- Floor and inlet screen of a small pump in a pool robot, 105 L/min; it also keeps the shaft seals from creeping out.
- Datum: pump axis x=y=0; roof of the sealed motor housing z=0.
- Stands on three screw bosses at z=11.3: (−34.5,3), (2,−33), (46.5,2).
- Seals: 12 mm bore, tops at z=9, in an 18 mm boss that ends at z=9.7. Shaft 5 mm.
- Impeller above: 46 mm across, blades' lower edges at z=14.6.
- A spiral casing sits on top and must be centred. Its inside radius grows clockwise from 25 to 39.5 mm, then runs toward −y as a 31 mm duct centred on x=26.5. The duct ends near y=−48 on a face leaning 17°.
- Water enters from all round, over the roof.
- A 5.6 mm finger probe must not pass. 80,000 a year.

One polycarbonate moulding does three jobs; PC is tough enough for thin bars.

The floor is a 2.5 mm plate with the casing's outline, and its top leaves 0.8 mm under the blades. A 37 mm eye lets the water up round the seal boss.

Below it hang 20 bars on a 25 mm radius, ending 0.3 mm above the roof. Their slots measure 5.0 to 5.3 mm at the narrow side, so the probe stops. The slots' 11 mm height gives about 1,140 mm² and an inflow of 1.5 m/s.

Three spokes carry a collar in the middle of the eye. It ends 0.3 mm above the seals, so they cannot walk out, and its 8.2 mm bore clears the shaft.

Short spigots round the three screw holes centre the casing. All this draws in one direction, so the mould needs no slides.

CAD program (CadQuery, mm):

```python
"""Inlet guard: the volute's floor, with the eye and a cage of bars under it. Origin on the pump's axis, 119 below the motor housing's roof: z here is the brief's z + 119."""

from math import atan2, cos, degrees, radians, sin, tan
import cadquery as cq

DRAFT = 1
CLEAR_D = 3.3
NOZZLE_Y, NOZZLE_Z, NOZZLE_TILT = 86.5, 153, 17
NOZZLE_W = 38
NOZZLE_L = 18
NOZZLE_WALL = 3.5
UNIT_TURN = 45
UNIT_TOP = 119
MOTOR_U = 37.5
SEAL_Z, SEAL_D, SEAL_H, SEALS = 120, 12, 4, 2  # two lip seals 5 x 12 x 4 on each shaft, with grease between them
PUMP_Z = 130.3
PUMP_FLOOR = 2.5
PUMP_WALL = 2.2
PUMP_EARS, PUMP_EAR_R = [(-34.5, 3), (2, -33), (46.5, 2)], 4.2
EYE_D, CAGE_R, CAGE_BARS, KEEPER_BORE = 37, 25, 20, 8.2
SEALS_TOP = SEAL_Z + SEALS * SEAL_H
PUMP_XY = MOTOR_U * cos(radians(UNIT_TURN))


def peg(d, root, tip, angle=DRAFT, at=(0, 0)):
    """A post or cored hole along z, d across at its root and narrowing to its tip."""
    height = abs(tip - root)
    small = d - 2 * height * tan(radians(angle))
    way = cq.Vector(0, 0, 1 if tip > root else -1)
    return cq.Solid.makeCone(d / 2, small / 2, height, cq.Vector(*at, root), way)


def ribs(length, thickness, root, tip, radius, count, start=0):
    """Radial ribs in a ring, narrowing from their root down to their tip."""
    down = cq.Plane(origin=(0, 0, root), xDir=(1, 0, 0), normal=(0, 0, -1))
    return (
        cq.Workplane(down)
        .polarArray(radius, -start, 360, count)
        .rect(length, thickness)
        .extrude(root - tip, taper=0.6)
    )


def volute(grow, z, height):
    """The front pump's spiral and duct round its impeller, seen from above."""
    duct = NOZZLE_W / 2 - NOZZLE_WALL - 0.2
    return (
        cq.Workplane("XY", origin=(0, 0, z))
        .moveTo(PUMP_XY - duct, -22.8)
        .threePointArc((-8, -24.8), (-27.5, 0))
        .threePointArc((-20.5, 20.5), (0, 31))
        .threePointArc((24.2, 24.2), (39.5, 0))
        .lineTo(PUMP_XY + duct, -40)
        .lineTo(PUMP_XY + duct, -60)
        .lineTo(PUMP_XY - duct, -60)
        .close()
        .offset2D(grow, "intersection")
        .extrude(height)
    )


def behind_nozzle():
    """The plane on which the duct meets the nozzle frame, in the pump's coordinates."""
    out, up = cos(radians(NOZZLE_TILT)), sin(radians(NOZZLE_TILT))
    return cq.Plane(
        origin=(PUMP_XY, PUMP_XY - NOZZLE_Y + NOZZLE_L * out, NOZZLE_Z - NOZZLE_L * up),
        xDir=(1, 0, 0),
        normal=(0, -out, up),
    )


top = PUMP_Z + PUMP_FLOOR
guard = volute(PUMP_WALL, PUMP_Z, PUMP_FLOOR)
for x, y in PUMP_EARS:
    turn = atan2(y, x)
    guard = guard.union(
        cq.Workplane("XY", origin=(x - 3 * cos(turn), y - 3 * sin(turn), PUMP_Z))
        .slot2D(2 * PUMP_EAR_R + 6, 2 * PUMP_EAR_R, degrees(turn))
        .extrude(PUMP_FLOOR)
    )
guard = guard.cut(cq.Workplane(behind_nozzle()).rect(100, 100).extrude(50))
guard = guard.union(ribs(2.6, 2.4, PUMP_Z, UNIT_TOP + 0.3, CAGE_R, CAGE_BARS))
guard = guard.cut(cq.Workplane("XY", origin=(0, 0, PUMP_Z)).circle(EYE_D / 2).extrude(PUMP_FLOOR))
guard = guard.cut(peg(EYE_D + 3, PUMP_Z, PUMP_Z + 1.5, 45))

# a collar on three spokes keeps the shaft seals in their seat
guard = guard.union(
    ribs((EYE_D - KEEPER_BORE) / 2 + 1.6, 1.8, top, SEALS_TOP + 1.1, (EYE_D + KEEPER_BORE) / 4 + 2, 3, 90)
)
guard = guard.union(peg(SEAL_D - 0.6, top, SEALS_TOP + 0.3))
guard = guard.cut(peg(KEEPER_BORE, SEALS_TOP + 0.3, top))

for ear in PUMP_EARS:
    guard = guard.union(peg(5.4, top, top + 1.5, 5, at=ear))
    guard = guard.cut(peg(CLEAR_D + 0.1, top + 1.5, PUMP_Z, at=ear))

result = guard
```
